Each gate leaf of a goods cage is a frame of 19.05 mm stainless tube with two thin upright rods. At mid-height it needs a cross piece that ties the rods and carries the latch.

- Datum: the gap between the two leaves of a side, measured along the leaf.
- The leaf's upright tubes are centred at 13 and 374 mm, and the rods at 133 and 254 mm. The rods lie 6.35 mm behind the tubes' outer face and get packers.
- An eye of the cage stands in the gap, up to 2 mm from the datum, and the piece must not reach it.
- The bolt case, or its keeper on the other leaf, is 80 × 32 mm, centred at 62 mm. It has four M3 screws, 30 mm either way along and 11 mm up and down.
- In curves the goods press on the leaf with up to 75 N.
- Hands touch it all day. Four leaves a robot, 200 pieces a year.

The piece lies on the outside of the tubes, where the latch is in reach. It is a flat strip of 304 stainless, like the tube, so it can be welded to it and polished with the leaf and needs no paint that hands would wear off.

Its ends stop on the tubes' centre lines, at 13 and 374 mm. There the strip touches the tube and can be welded, and 11 mm stay free to the eye. The height of 37 mm frames the 32 mm latch plate.

With 75 N in the middle of 361 mm the strip sees 6.8 N·m. At 3.04 mm thick that is about 120 MPa, if the rods helped nothing. The same thickness holds six turns of M3, so the latch is screwed straight into it.

The four holes lie evenly about the middle height, so the strip fits every leaf. It is laser cut with 3 mm corners, and its edges are broken.

The model, in FreeCAD:

```python
"""Gate band. x runs from the meeting stile to the hinge stile; the outer face is at z = 0."""

import FreeCAD as App
import Part
from FreeCAD import Vector

FRAME_T = 3.04
GATE_Y0 = 13
GATE_Y1 = 374
BAND_H = 37
BOLT_Y = 62
BOLT_SCREW = (30, 11)


def four(x, y):
    return [(sx * x, sy * y) for sx in (-1, 1) for sy in (-1, 1)]


band = Part.makeBox(GATE_Y1 - GATE_Y0, BAND_H, FRAME_T, Vector(GATE_Y0, -BAND_H / 2, -FRAME_T))
band = band.makeFillet(3, [e for e in band.Edges if e.BoundBox.ZLength > FRAME_T / 2])

holes = [
    Part.makeCylinder(3 / 2, FRAME_T + 2, Vector(BOLT_Y + x, y, -FRAME_T - 1))
    for x, y in four(*BOLT_SCREW)
]
band = band.cut(holes)

result = band
Part.show(result)
```
